- Spacer between a robot's tool flange and its gripper, with a camera plate clamped in between.
- Datum: the flange face, z toward the gripper.
- Flange: ISO 9409-1-50-4-M6, so four M6 on a 50 mm circle, one 6 mm dowel on the same circle, and a 31.5 mm recess 6 mm deep.
- The camera plate lies from z = 10 to 14 and has a 31.8 mm hole.
- The gripper starts at z = 14, with a 31.5 mm recess 4 mm deep.
- One set of M6 screws clamps the whole stack.
- Load: 34 N m of twist, and a part of 3.8 kg held about 185 mm ahead of the flange.
- Coolant mist.
- 600 a year.

Everything here is round apart from five holes, so I turn it from 6061 bar and drill it.

The important choice is to put both centring spigots on one piece. They are 31.46 mm across. One enters the flange by 3 mm; the other passes through the camera plate and 3 mm into the gripper. Gripper and flange are then centred by two diameters of the same part, and the plate's looser hole doesn't matter.

The body is 10 mm thick and 70 mm across, which leaves 6.7 mm of metal outside the screw holes. A 24 mm bore saves weight and leaves the spigots a wall of 3.7 mm.

The dowel hole is reamed right through. If the dowel had to carry all the twist, it would see 34 / 0.025 = 1,360 N, or 23 MPa on the side of a 6 mm hole 10 deep. That is harmless in 6061.

CAD program (CadQuery, mm):

```python
"""Adapter."""

import cadquery as cq

CLEARANCE = {2: 2.4, 2.5: 2.9, 3: 3.4, 4: 4.5, 6: 6.6, 8: 9}
PILOT_PLAY = 0.04
LEAD_IN = 0.5
FLANGE_CIRCLE = 50
FLANGE_RECESS = 31.5
FLANGE_DOWEL = 6
ADAPTER, ADAPTER_D, ADAPTER_BORE, ADAPTER_SPIGOT = 10, 70, 24, 3
CAMERA_PLATE = 4
BASE_Z = ADAPTER + CAMERA_PLATE

spigots = (
    cq.Workplane("XY", origin=(0, 0, -ADAPTER_SPIGOT))
    .circle((FLANGE_RECESS - PILOT_PLAY) / 2)
    .extrude(BASE_Z + 2 * ADAPTER_SPIGOT)
    .edges("%CIRCLE")
    .chamfer(LEAD_IN)
)

adapter = (
    cq.Workplane("XY")
    .circle(ADAPTER_D / 2)
    .extrude(ADAPTER)
    .faces("<Z")
    .edges()
    .chamfer(1)
    .faces(">Z")
    .edges()
    .chamfer(LEAD_IN)
    .union(spigots)
)

# bore, flange screws, flange dowel
adapter = (
    adapter.faces(">Z")
    .workplane(origin=(0, 0, 0))
    .hole(ADAPTER_BORE)
    .polarArray(FLANGE_CIRCLE / 2, 45, 360, 4)
    .hole(CLEARANCE[6])
    .pushPoints([(0, FLANGE_CIRCLE / 2)])
    .hole(FLANGE_DOWEL)
)

result = adapter
```
